This closes the short side of an open heater box and ties its inner members together.

Requirements, measured from the box's centre line and the outside of its floor:
- The box is 1,900 mm wide and 230 mm high, with floor and long sides of 2 mm stainless sheet.
- Two bearers end against it, 800 mm either side of the centre. Each brings up to 0.5 kN downward.
- In the lifted box, a spine at the centre carries everything.
- A heat-proof cable, 32 mm thick, enters a wireway whose axis is 350 mm off centre and 37 mm up.
- It sits beside quartz heaters at 550 °C.
- Both ends of the box need one; 48 a year in all.

The end is more than a lid. It carries the bearers' load across to the spine, like a beam on edge. At the centre the moment is 0.5 kN x 800 mm = 0.4 kN m. A plate 4 mm thick and 230 mm high has a section modulus of 35 cm³, so it sees about 11 MPa. The 4 mm also gives the members' welds more to hold than the 2 mm sides would.

It is laser-cut from 304, which needs no coating near the heaters and grows with the rest of the box. The outline is the full 1,900 x 230 mm, with 4 mm corners, so that it covers the edges of floor and sides.

One 44 mm hole sits on the wireway's axis. Left bare, it would leave 6 mm round the cable, but its laser-cut edge could chafe through the cable, which bends there each time the lifted box rises or falls. So a bush of the same 304 is welded into the hole, 36 mm inside and 20 mm long, with its mouths rounded by 3 mm; it leaves 2 mm round the cable. It is turned 0.3 mm smaller than the hole, to slip in. It stands out 8 mm on both faces, so the same piece fits either end.

The model, in build123d:

```python
"""Heater box end with its cable bush, about the plate's middle, which lies 115 from the outside of the box's floor. X runs across the box, Y away from the floor."""

from collections import defaultdict, namedtuple
from build123d import *

PLATEN_BAR = (60, 100, 5, 10)
GRID_TUBE = (60, 80, 5, 10)
SHEET_T = 2
GRID_PITCH = 420
TOOL_BOLT, GRID_BOSS_D = 16, 32
EDGE_BOSS_X = [GRID_PITCH * k for k in (-2.5, -1.5, 1.5, 2.5)]
HEATER_BOX = (2480, 1900, 230)
BOX_END_T = 4
UP = Vector(0, 0, 1)
BACK = Vector(0, 1, 0)
DOWN = -UP
FRONT = -BACK
STANDING = (Align.CENTER, Align.CENTER, Align.MIN)
Bore = namedtuple("Bore", "at way d depth tapped sunk", defaults=[0])  # sunk: the diameter of its countersink
HOLES = defaultdict(list)  # each piece's screw holes in its own coordinates; this piece has none


def countersink(piece):
    for hole in [hole for hole in HOLES[piece] if hole.sunk]:
        with Locations(Plane(hole.at, z_dir=hole.way)):
            Cone(hole.sunk / 2, 0, hole.sunk / 2, align=STANDING, mode=Mode.SUBTRACT)


def boss(start, way, d, length, mode=Mode.ADD):
    """Adds a cylinder from start along way."""
    with Locations(Plane(start, z_dir=way)):
        Cylinder(d / 2, length, align=STANDING, mode=mode)


WIREWAY_Y = 350
CABLE_BUSH = (44, 36, 20, 3)  # hole, inside, length, rounding of its mouths; turned 0.3 smaller than the hole and welded in, drawn as one solid with the plate
HOLES["Grid spacer"].append(Bore(BACK * GRID_TUBE[1] / 2, FRONT, GRID_BOSS_D, GRID_TUBE[1], False))
HOLES["Grid boss"].append(Bore(UP * GRID_TUBE[1] / 2, DOWN, TOOL_BOLT, 2 * TOOL_BOLT, True))
HOLES["Edge boss"].append(Bore(UP * PLATEN_BAR[1] / 2, DOWN, TOOL_BOLT, 2 * TOOL_BOLT, True))
HOLES["Platen edge bar"] += [Bore(Vector(0, PLATEN_BAR[1] / 2, x), FRONT, GRID_BOSS_D, PLATEN_BAR[1], False) for x in EDGE_BOSS_X]
HOLES["Leveller bracket"] += HOLES["Front leveller bracket"]
piece = "Heater box end"
thickness = BOX_END_T
outline = HEATER_BOX[1:]
radius = 4
holes = [(WIREWAY_Y, SHEET_T + 35 - HEATER_BOX[2] / 2, CABLE_BUSH[0])]
slots = ()
windows = ()

with BuildPart() as part:
    with BuildSketch() as blank:
        if isinstance(outline, list):
            Polygon(*outline, align=None)
        else:
            Rectangle(*outline)
        if radius:
            fillet(blank.vertices(), radius)
        for x, y, d in {*holes, *((round(h.at.X, 3), round(h.at.Y, 3), h.d) for h in HOLES[piece] if h.way.Z)}:
            with Locations((x, y)):
                Circle(d / 2, mode=Mode.SUBTRACT)
        for x, y, length, width, angle in slots:
            with Locations((x, y)):
                SlotOverall(length, width, rotation=angle, mode=Mode.SUBTRACT)
        for x, y, width, height in windows:
            with Locations((x, y)):
                RectangleRounded(width, height, 4, mode=Mode.SUBTRACT)
    extrude(amount=thickness / 2, both=True)
    for hole in [hole for hole in HOLES[piece] if not hole.way.Z]:
        boss(hole.at, hole.way, hole.d, hole.depth, Mode.SUBTRACT)
    countersink(piece)
    outside, inside, long, rounding = CABLE_BUSH
    start = (*holes[0][:2], -long / 2)
    boss(start, UP, outside, long)
    boss(start, UP, inside, long, Mode.SUBTRACT)
    fillet([edge for edge in part.edges().filter_by(GeomType.CIRCLE) if abs(edge.radius - inside / 2) < 0.01], rounding)

result = part.part
```
